This hollow shaft carries the motor magnets of a robot joint and drives its strain wave gear. Positions are in mm from the gear end.
- Lip seals for 20 and 25 mm shafts at 0–3.5 and 41.7–45.7.
- Wave generator, bore 22, pressed on at 7.7–14.7.
- Two 6805 bearings (25 x 37 x 7) starting at 46.7 and 85.7; they take thrust both ways.
- Magnet ring, bore 27, bonded at 54.7–77.7.
- Brake pack with its disc spring, bore 22.2, at 95.9–101.25. The spring's 175 N must be held at both ends, and the pack's two outer shims must turn with the shaft.
- Encoder ring, bore 22, from 102.45 to the shaft's end at 104.7.
- A 16 mm tube passes through and turns separately, in a bush 18 mm outside and 6 long at the brake end.
- Up to 2.9 Nm and 3,000 rpm; 180 a year.

Every part has to slide on from one end or the other, so the diameter steps up toward the middle: 20, 22 and 25 mm from the gear end, 22 and 25 mm from the brake end. Between the bearings it is 26.94 mm, which leaves a glue gap under the magnets and forms a shoulder for each inner ring.

It is turned from 42CrMo4. The lips of the seals would wear a soft surface, so their two tracks are hardened, then ground along with the seats.

The 17 mm bore clears the tube by 0.5 mm all round and opens to 18 mm for the bush. A flat 0.7 mm deep at the brake end drives the shims, and a circlip groove behind them holds the spring. Over the bush this leaves walls of only 1.3 mm at the flat and 1.5 mm at the groove. Torque is no concern: 2.9 Nm gives about 2 MPa beside the wave generator.

CAD program (OpenSCAD, mm):

```openscad
// Large rotor shaft. Its axis is z, which runs from the gear end at z = -66.7 to the brake end at z = 38.

$fn = 96;
eps = 0.01;

LEAD_IN = 0.4;  // chamfer on spigots and bores
SLIP = 0.03;  // off the radius of a spigot
TIGHT = 0.02;  // onto the radius of a pressed shaft
SNUG = 0.005;  // onto the radius of a bearing seat on a shaft, off that of one in a bore
STAR_T = 2;
SHIM_T = 0.8;
LINING_T = 0.5;
PIN_Z = 3.5;
BUSH_L = 6;

gear_front = -62;
gear_back = -25;
shaft_r = 12.5;
bearing_w = 7;
end_r = 11;
groove_r = 10.5;  // DIN 471
clip_t = 1.2;
spring_t = 0.6;
tube_r = 8;
deck = 28;  // top of the carrier
seal_w = 4;  // of the seal in the output ring
o_ring_cord = 1.5;

flat = end_r - 0.7;
front_bearing = gear_back + 5;
rear_bearing = deck - 2 - bearing_w;
star = deck + PIN_Z - STAR_T / 2;
clutch = star - LINING_T - SHIM_T;  // the shaft's shoulder under the brake
spring = star + STAR_T + LINING_T + SHIM_T;
clip = spring + 1.25 * spring_t;
track_r = tube_r + 2;  // the shaft's nose, on which the inner seal runs
seal = gear_front - 0.8 * o_ring_cord - seal_w;

start = gear_front + 3;
end = deck + 10;
bore = tube_r + 0.5;
shoulder = front_bearing + bearing_w;
tip = end_r + TIGHT;
seat = shaft_r + SNUG;
middle = shaft_r + 1 - SLIP;
bush = tube_r + 1;

groove = [
    [end_r, clip],
    [groove_r, clip],
    [groove_r, clip + clip_t + 0.1],
    [end_r, clip + clip_t + 0.1]
];

nose = [
    [bore, seal + 0.5],
    [track_r, seal + 0.5, LEAD_IN],
    [track_r, start]
];

rotor_shaft_rows = concat(
    nose,
    [
        [tip, start + 0.5],
        [tip, start + 7],
        [seat, start + 7, LEAD_IN],
        [seat, shoulder],
        [middle, shoulder, 0.3],
        [middle, rear_bearing, 0.3],
        [seat, rear_bearing],
        [seat, clutch, 0.3],
        [end_r, clutch]
    ],
    groove,
    [
        [end_r, end, LEAD_IN],
        [bush, end, 0.3],
        [bush, end - BUSH_L],
        [bore, end - BUSH_L]
    ]
);

function point(row) = [row[0], row[1]];

// The point at a distance from a towards b.
function along(a, b, distance) = a + (b - a) * distance / norm(b - a);

// The outline of rows [r, z] or [r, z, chamfer].
function corners(rows) = let (n = len(rows)) [
    for (i = [0 : n - 1])
        let (
            row = rows[i],
            before = point(rows[(i + n - 1) % n]),
            after = point(rows[(i + 1) % n])
        )
        each len(row) == 2
            ? [row]
            : [along(point(row), before, row[2]), along(point(row), after, row[2])]
];

module turn(rows) {
    rotate_extrude()
        polygon(corners(rows));
}

difference() {
    turn(rotor_shaft_rows);

    // drives the two brake shims
    translate([flat, -10, clutch])
        cube([shaft_r - flat, 20, end - clutch + eps]);
}
```
